This is the left half of the front hand hold of a garden blower vacuum. It stands in a socket on the housing and also carries the shoulder strap's ring. Datum: the centre of the socket's mouth, on the tool's middle plane.

- Socket: 26.4 mm long, 13.1 mm deep to this side, 35 mm down. A 3.9 mm tapping screw crosses it 24 mm below the mouth and reaches 9.5 mm into this half.
- The right half closes on the middle plane. It brings three 3.9 mm tapping screws, each reaching 10.5 mm past the plane: 13 ahead and 26 up; 7 behind and 12 up; 9 below the mouth.
- Ring pivot: 6 mm pin, 19 behind and 31 up. The ring's eye starts 3.3 mm from the plane.
- The hand holds it about 44 mm ahead and 55 mm up.
- Hand or strap: 80 N lasting, shared by both halves.
- Outdoors, gloved hands. 150,000 a year.

The half has to be a handle, a post and a ring bracket at once, so I mould it in polypropylene as an open shell that draws straight off the middle plane. Walls are 2.2 mm.

The stem is 26 mm long and 13 mm deep, a sliding fit in the socket. The hand's 80 N acts about 70 mm from the socket's mouth, which is 5.6 N·m. On the closed pair, a 26 mm square box, that gives about 4 MPa, low enough for a lasting load in this plastic. A 3 mm foot above the stem rests on the housing and sets the depth.

The bar reaches 45.5 mm out from the plane, and narrows toward its end. Bosses with 3.2 mm pilot holes stand where the screws arrive.

At the pivot the wall is a solid lug 3.1 mm thick, which leaves 0.2 mm to the ring's eye. Two ribs stiffen it clear of the eye. The boss of the cross screw takes any upward pull, and is the place to load-test first.

The model, in CadQuery:

```python
"""Left grip.

x runs back, y up along the stem, and z out from the tool's middle plane to this side.
The centre of the socket's mouth is at (203, 96, 0).
"""

import math
import cadquery as cq

DRAFT = 0.75
LEAN, PIN_LEAN = math.tan(math.radians(DRAFT)), 0.01  # draft of walls, and of cores and pins
WALL = 2.5
SCREW = 3.9
PILOT = 3.1
PEDESTAL_W = 27
PEDESTAL_TOP = 96
BAR_AT, BAR = (159, 150.5), [(-29, 1, 10), (0, -23, 22), (25, -8, 16), (23, 16, 14), (-9, 20.5, 30)]
BAR_ROWS = [(0, 1), (14, 0.93), (28, 0.79), (39, 0.6), (44, 0.44), (45.5, 0.3)]  # z, scale
BAR_SWEEP = (4.5, -4)  # how far its ends lie back
NECK, NECK_W = [(185, 97), (240, 97), (188, 146, 60), (160, 156), (163, 142)], 16
NECK_DENT = [(192, 102, 1.5), (226, 102, 1.5), (190, 135, 3), (180, 128, 3)]
STEM_X = (190, 216)
STEM_END = 62
STEM_W = 13
GRIP_SCREWS, STEM_SCREW = [(190, 122, NECK_W - 2), (210, 108, NECK_W - 2), (203, 87, STEM_W)], (203, 72)
RING_AT = (222, 127)
LUG = [(198, 122), (222, 138, 8), (233, 130, 8), (228, 102)]
LUG_W = 3.1
PIVOT_D = 6
LUG_RIBS, LUG_RIB_W = [[(204.5, 125), (215, 132)], [(227.5, 106), (230.5, 123)]], 5.5


def shrunk(corners, d):
    """The closed outline, moved d inward, with its corner radii."""
    area = sum(p[0] * q[1] - p[1] * q[0] for p, q in zip(corners, corners[1:] + corners[:1]))
    d *= math.copysign(1, area)
    points, moved = [cq.Vector(*c[:2]) for c in corners], []
    for k, p in enumerate(points):
        a, b = (p - points[k - 1]).normalized(), (points[(k + 1) % len(points)] - p).normalized()
        q = p + cq.Vector(-a.y - b.y, a.x + b.x) * (d / (1 + a.dot(b)))
        radius = [max(r - d * math.copysign(1, a.cross(b).z), 0.4) for r in corners[k][2:] if r]
        moved.append((q.x, q.y, *radius))
    return moved


def outline(corners, z=0):
    """A closed wire at height z through corners (x, y) or (x, y, radius)."""
    points, turns = [cq.Vector(*c[:2]) for c in corners], []
    for k, p in enumerate(points):
        a, b = (points[k - 1] - p).normalized(), (points[(k + 1) % len(points)] - p).normalized()
        r, half = (*corners[k], 0)[2], a.getAngle(b) / 2
        if r:
            reach = r / math.tan(half)
            turns.append([p + a * reach, p + (a + b).normalized() * (r / math.sin(half) - r), p + b * reach])
        else:
            turns.append([p])
    start = turns[0][0]
    wire = cq.Workplane("XY", origin=(0, 0, z)).moveTo(start.x, start.y)
    for k, turn in enumerate(turns):
        if k:
            wire = wire.lineTo(turn[0].x, turn[0].y)
        if len(turn) > 1:
            wire = wire.threePointArc(turn[1], turn[2])
    return wire.close().val()


def stack(levels, ruled=True):
    """A body through outlines at heights, (corners, z)."""
    return cq.Workplane(obj=cq.Solid.makeLoft([outline(corners, z) for corners, z in levels], ruled))


def prism(corners, height, d=0, bevel=0):
    """A drafted body on z = 0, less a wall of d."""
    edge = [((height - bevel) * LEAN, height - bevel)]
    if bevel:
        edge.append((height * LEAN + bevel, height))
    steps = shrunk([(0, -50), (0, 0), *edge, (500, height), (500, -50)], d)[1:-2]
    return stack([(shrunk(corners, inset), z if k else 0) for k, (inset, z) in enumerate(steps)])


def post(centre, r, height, lean=LEAN):
    """A round post of radius r at z = 0, which grows upward."""
    return cq.Workplane(obj=cq.Solid.makeCone(r, r + height * lean, height, cq.Vector(*centre[:2], 0)))


def grip_hull(d):
    rows = []
    for z, k in BAR_ROWS:
        t = z / BAR_ROWS[-1][0]
        x0, y0 = BAR_AT[0] + BAR_SWEEP[0] * t * t, BAR_AT[1] + BAR_SWEEP[1] * t * t
        rows.append((shrunk([(x0 + x * k, y0 + y * k, r * k) for x, y, r in BAR], d), z - d * t ** 3))
    bar = stack(rows, ruled=False)

    dent = stack([
        (shrunk(shrunk(NECK_DENT, 1), -d), NECK_W - 2 - d),
        (shrunk(NECK_DENT, -d), NECK_W + 0.2 - d),
    ])
    neck = prism(NECK, NECK_W, d, bevel=3).cut(dent)

    (x0, x1), y0, y1 = STEM_X, STEM_END, PEDESTAL_TOP + 7
    stem = prism([(x0, y0), (x1, y0), (x1, y1), (x0, y1)], STEM_W, d)
    return neck.union(bar).union(stem)


# outer body
pedestal = (
    cq.Workplane("XY", origin=(182, PEDESTAL_TOP, 0))
    .rect(240 - 182, 3, centered=False)
    .extrude(PEDESTAL_W - 5, taper=DRAFT)
)
half = grip_hull(0).union(pedestal).union(prism(LUG, LUG_W))
for p, q in LUG_RIBS:
    along = cq.Plane(origin=(*p, 0), xDir=(q[0] - p[0], q[1] - p[1], 0), normal=(0, 0, 1))
    rib = cq.Workplane(along).rect(math.dist(p, q), 1.8, centered=(False, True)).extrude(LUG_RIB_W, taper=DRAFT)
    half = half.union(rib)

# hollow, with the screw bosses left standing
screws = [*GRIP_SCREWS, (*STEM_SCREW, STEM_W)]
cavity = grip_hull(WALL - 0.3)
for s in screws:
    cavity = cavity.cut(post(s, SCREW + 0.3, s[2]))
half = half.cut(cavity)

# pilot holes and the pivot hole
for s in screws:
    half = half.cut(post(s, PILOT / 2 + 0.05, s[2] - 1.5, -PIN_LEAN))
half = half.cut(post(RING_AT, PIVOT_D / 2 + 0.1, LUG_W, PIN_LEAN))

result = half
```
